In a lamp's elbow, this half turns on a 19 mm steel lower half, whose top face is the datum. A hollow pivot screw stands up from there: a 9.96 mm journal, 4.55 mm long, under a flange 12.8 mm across and 1.8 thick, which is put in from above. Two nested wave washers, 12.6 mm outside, sit on the journal at the datum and need 1.0 mm of height. A 2 mm stop pin, opposite the lower half's tube, stands 2 mm up at 7.4 mm radius and must allow 330 degrees from the folded arm. A 10 mm tube enters sideways 10.5 mm up and ends 6.5 mm from the axis; a cap with a 13.08 mm plug, 3 mm long, closes the top after a flat cord, 5.6 x 2.8 mm, has been looped through. End play shows as sag and should be about 0.05 mm; load reaches 5.2 Nm. Make 20,000 a year.

It runs on steel at both the rim and the journal, so I turn it from brass, 19 mm across and 19.5 high. Its heart is a web whose upper face lies 4.5 mm above the datum. The screw's shoulder is 4.55 mm, so web and screw alone set the 0.05 mm of play. That face is held to 0.02 mm.

The bearing through the web is reamed to 10 mm. A recess under it, 13 mm across and 1 mm deep, takes the wave washers. Above the web a 13 mm bore lets the screw's flange in, gives the cord room, and grips the cap's plug.

The stop groove is milled into the underside, 2.4 mm wide and 2.5 deep, which leaves 0.5 mm over the pin's end. It is placed so that one end meets the pin with the arm folded. The side hole is 10.1 mm, for brazing the tube.

The model, in CadQuery:

```python
"""Elbow upper. The pivot screw turns in its web, and the wave washers lie in the recess under it."""

from math import atan, cos, degrees, hypot, radians, sin
import cadquery as cq

EDGE = 0.3
FINE_EDGE = 0.2
LINK_RISE = 21
BARREL_D, BARREL_H = 19, 19.5  # the barrels at the arm's two ends are as high; folded, they clear each other by 1.5, less 0.8 of sag
LINK_HOLE = 10.1
LINK_DRILL = 7.5
ELBOW_BORE = 13
BEARING_D = 10
ELBOW_WEB = 4.5
WAVE_T = 0.2
WAVE_H = 0.8
WAVES = 2
RECESS_DEPTH = WAVE_H + (WAVES - 1) * WAVE_T
TRAVEL = 330  # degrees that the elbow turns
PIN_D = 2
PIN_R = 7.4
GROOVE_W, GROOVE_DEPTH = 2.4, 2.5
GROOVE_ARC = TRAVEL - degrees((GROOVE_W - PIN_D) / PIN_R)
ELBOW_GROOVE_AT = 180 + TRAVEL / 2  # middle of the groove: one stop falls where the links lie folded


def polar(r, angle):
    return r * cos(radians(angle)), r * sin(radians(angle))


def stop_groove(middle):
    """An arc-shaped slot in the underside, its angles counted as seen from below."""
    start, end = middle - GROOVE_ARC / 2, middle + GROOVE_ARC / 2
    inner, outer = PIN_R - GROOVE_W / 2, PIN_R + GROOVE_W / 2
    tip_r = hypot(PIN_R, GROOVE_W / 2)
    tip_angle = degrees(atan(GROOVE_W / 2 / PIN_R))
    return (
        cq.Workplane(cq.Plane(origin=(0, 0, 0), xDir=(1, 0, 0), normal=(0, 0, -1)))
        .moveTo(*polar(outer, start))
        .threePointArc(polar(outer, middle), polar(outer, end))
        .threePointArc(polar(tip_r, end + tip_angle), polar(inner, end))
        .threePointArc(polar(inner, middle), polar(inner, start))
        .threePointArc(polar(tip_r, start - tip_angle), polar(outer, start))
        .close()
        .extrude(-GROOVE_DEPTH)
    )


# barrel, with its bore down to the web
body = (
    cq.Workplane("XY")
    .circle(BARREL_D / 2)
    .extrude(BARREL_H)
    .edges("%CIRCLE")
    .chamfer(FINE_EDGE)
    .faces(">Z")
    .workplane(origin=(0, 0, BARREL_H))
    .hole(ELBOW_BORE, BARREL_H - ELBOW_WEB)
)
body = body.faces(">Z").edges(cq.selectors.RadiusNthSelector(0)).chamfer(EDGE)

# bearing hole through the web
body = body.cut(cq.Workplane("XY").circle(BEARING_D / 2).extrude(BARREL_H))
body = body.edges(cq.selectors.RadiusNthSelector(0)).edges(">Z").chamfer(FINE_EDGE)

# recess for the wave washers
body = body.cut(cq.Workplane("XY").circle(ELBOW_BORE / 2).extrude(RECESS_DEPTH))

# link hole, from the side into the bore
link_hole = (
    cq.Workplane("YZ", origin=(BARREL_D / 2 - LINK_DRILL, 0, LINK_RISE / 2))
    .circle(LINK_HOLE / 2)
    .extrude(BARREL_D)
)

result = body.cut(link_hole).cut(stop_groove(ELBOW_GROOVE_AT))
```
